An idler gear passes the drive sideways in a robot's wrist. It turns on a fixed 12 mm pin between two walls 46 mm apart; take the middle of that gap as zero, forward positive. A bronze spacer on the pin, 22 mm across and 10.3 mm long, stands against each wall; the two leave 25.4 mm between them and keep the idler in its place.

It meshes with an 18-tooth pinion (teeth from −8 to +7, centres 36 mm) and a 36-tooth wheel (−7 to +6, centres 49.5 mm). Both are module 1.5, and their own axes are 70 mm apart. From +9 on, an unrelated 30 mm gear turns on the 18-tooth pinion's axis and must not be touched.

Two needle bearings are chosen: 12 × 19 × 12 mm, 7.1 kN static each. At peak the tangential force in each mesh is 3.7 kN, and together they press the idler on its pin with 7.6 kN. It turns at up to 390 rpm in grease and reverses constantly. One per robot, 300 robots a year.

The pin load is more than one 7.1 kN bearing may take, so both must share it equally. I centre the teeth over the pair, from −7 to +7, and each bearing gets about 3.8 kN. Teeth at one end would load the nearer bearing far more.

The centres ask for 30 teeth, with a 48 mm tip. That tip may not reach +9, because 24 + 15 mm is more than the 36 mm between the axes. Beyond the teeth the body drops to 28 mm hubs, which pass the other gear with 7 mm to spare. The hubs make the part 25 mm long, enough for both bearings.

The bore is ground 0.015 mm under the bearings' 19 mm, for a press fit. That leaves 11 mm of steel under the tooth roots.

Root stress at peak is about 530 MPa, and it reverses as the idler turns. That calls for 16MnCr5, hobbed, case-hardened and ground.

The part in CadQuery (millimetres):

```python
"""Bend idler."""

import math
import cadquery as cq

TIGHT = 0.03
BACKLASH = 0.02
EDGE = 0.5

MODULE, TEETH = 1.5, 30
PRESSURE_ANGLE = math.radians(20)
TIP = MODULE * (TEETH + 2)

BEND_IDLER_HALF, BEND_IDLER_TEETH, BEND_IDLER_BEARING = 12.5, (-7, 7), (12.05, 19, 12)  # the teeth of axis 5's idler stand midway over two bearings, which share their load
BEND_IDLER_BORE = BEND_IDLER_BEARING[1] - TIGHT / 2
BEND_IDLER_HUB = 28


def gap_flank():
    """(radius, angle from the gap's middle) from the root to just past the tip."""
    pitch = MODULE * TEETH / 2
    base, root, top = pitch * math.cos(PRESSURE_ANGLE), pitch - 1.25 * MODULE, pitch + 1.05 * MODULE

    def involute(r):
        a = math.acos(min(1, base / r))
        return math.tan(a) - a

    half = (MODULE * math.pi / 2 + BACKLASH) / (2 * pitch)
    start = max(base, root + 0.2 * MODULE)
    return [(r, half + involute(r) - involute(pitch)) for r in (root, start, 0.55 * start + 0.45 * top, top)]


def spur_gaps(z0, z1):
    """The gaps between the teeth, all round."""
    flank = gap_flank()
    left = [(r * math.cos(a), r * math.sin(a)) for r, a in flank]
    right = [(x, -y) for x, y in left]
    gap = (
        cq.Workplane("XY", origin=(0, 0, z0))
        .moveTo(*right[0])
        .lineTo(*left[0])
        .lineTo(*left[1])
        .threePointArc(left[2], left[3])
        .lineTo(flank[-1][0] + MODULE / 2, 0)
        .lineTo(*right[3])
        .threePointArc(right[2], right[1])
        .close()
        .extrude(z1 - z0)
        .val()
    )
    return cq.Workplane("XY").polarArray(0, 0, 360, TEETH).eachpoint(lambda loc: gap.moved(loc))


hub = cq.Workplane("XY").cylinder(2 * BEND_IDLER_HALF, BEND_IDLER_HUB / 2)

idler = (
    cq.Workplane("XY")
    .cylinder(BEND_IDLER_TEETH[1] - BEND_IDLER_TEETH[0], TIP / 2)
    .faces("|Z")
    .edges()
    .chamfer(EDGE)
    .union(hub)
    .faces(">Z")
    .workplane()
    .hole(BEND_IDLER_BORE)
    .faces("<Z or >Z")
    .edges()
    .chamfer(EDGE)
    .cut(spur_gaps(*BEND_IDLER_TEETH))
)

result = idler
```
